Two indicator lamps, green and red, shine up through a pair of 2.6 mm holes in the top of a leak sensor. The holes are 4.4 mm apart between centres and go through both the polypropylene cover and the 0.2 mm adhesive label on it. Design what closes them, for 20,000 sensors a year. It goes between label and cover, and the cover can give up 0.3 mm of depth for label and window together.

The floor is hosed down (IP66), so water must not find a short way round the edge of a hole. A lit lamp has to be plain to see from above, while the resin below should not catch the eye when the lamp is off. There is no load beyond a fingertip.

With 0.3 mm of depth and 0.2 taken by the label, 0.1 mm is left, so this is a film. I take smoke-tinted polycarbonate: it passes the light of a lit lamp and hides the dark resin behind an unlit one.

One piece covers both holes, which saves a second part to place. It is 10 x 5.6 mm. The holes together span 7 x 2.6, so the film laps them by 1.5 mm at the ends and at the sides, and water has that far to creep under the adhesive.

The corners have a radius of 2 mm, since a sharp corner of thin film lifts first. A steel-rule die cuts that outline easily, and the film is then laminated to the label.

The part in FreeCAD (millimetres):

```python
"""Lamp window."""

import FreeCAD as App
import Part
from FreeCAD import Vector

LAMPS = [(-4, 0), (0.4, 0)]
LAMPS_MIDDLE = ((LAMPS[0][0] + LAMPS[1][0]) / 2, 0)
WINDOW_L, WINDOW_W, WINDOW_R, WINDOW_T = 10, 5.6, 2, 0.1  # tinted film, laminated under the label

window = Part.makeBox(
    WINDOW_L,
    WINDOW_W,
    WINDOW_T,
    Vector(LAMPS_MIDDLE[0] - WINDOW_L / 2, LAMPS_MIDDLE[1] - WINDOW_W / 2, 0),
)
corners = [
    e for e in window.Edges
    if abs(e.Vertexes[0].Z - e.Vertexes[1].Z) > WINDOW_T / 2
]
result = window.makeFillet(WINDOW_R, corners)

Part.show(result)
```
